Dirty water enters a pool robot through an upright chimney, and a valve on top must open with the flow, about 32 l/min, and close by itself so that the dirt stays in when the robot is lifted with up to 110 mm of water above it. From the middle of the clamping line, the chimney's 18 x 66 mm round-ended mouth is centred 16 mm away, parallel to the line and level with the clamping face. A 7.5 mm wide bar holds the valve there, with two 4.9 mm collars 40 mm apart and a gap of 0.65 mm. Sand, leaves and chlorinated water pass daily; 100,000 a year.

A hinge with a pin would jam with sand, so the valve is a single silicone leaf that bends.

Bending and bridging want opposite thicknesses. Near the clamp the leaf is 0.8 mm, which the flow lifts easily. Over the mouth it is a 2.5 mm pad. Under 110 mm of water (0.0011 MPa), with rubber of about 2 MPa stiffness, the pad sags 5 x 0.0011 x 18⁴ / (32 x 2 x 2.5³) = 0.6 mm across the 18 mm mouth. At 0.8 mm throughout it would sag some 18 mm and be pushed through.

The pad stops 0.5 mm inside the mouth's near edge, so the bend lies in the thin strip. The leaf laps the far edge by 3 mm and the ends by 2.5 mm.

Two 5 mm holes fit over the collars. The 0.65 mm gap pinches the 0.8 mm rubber by 0.15 mm, which holds it without tearing.

CAD program (CadQuery, mm):

```python
"""Inlet flap. About the middle of its clamped edge; the leaf points to -X. It bends in the thin strip, and its thick pad bridges the mouth under the water's weight."""

import cadquery as cq


def pairs(*places):
    return [(x, side * y) for x, y in places for side in (1, -1)]


MOUTH_X = 82
MOUTH = (18, 66)
INLET_T = 0.8
INLET_PAD_T = 2.5
STRIP_X = MOUTH_X + 16
STRIP_PITCH = 40
STRIP_COLLAR = 4.9
INLET = (MOUTH_X - MOUTH[0] / 2 - 3, STRIP_X + 5.6, MOUTH[1] + 5)  # from x, to x, width
INLET_PAD_X = MOUTH_X + MOUTH[0] / 2 - 0.5 - STRIP_X

# everything above the thin strip, from the pad's edge outwards
above_strip = (
    cq.Workplane("XY")
    .box(INLET[2], 2 * INLET[2], INLET_PAD_T, centered=(False, True, False))
    .translate((INLET_PAD_X, 0, INLET_T))
)

flap = (
    cq.Workplane("XY")
    .center((INLET[0] + INLET[1]) / 2 - STRIP_X, 0)
    .rect(INLET[1] - INLET[0], INLET[2])
    .extrude(INLET_PAD_T)
    .edges("|Z")
    .fillet(12)
    .cut(above_strip)
)

collars = (
    cq.Workplane("XY")
    .pushPoints(pairs((0, STRIP_PITCH / 2)))
    .circle(STRIP_COLLAR / 2 + 0.05)
    .extrude(INLET_PAD_T)
)

result = flap.cut(collars)
```
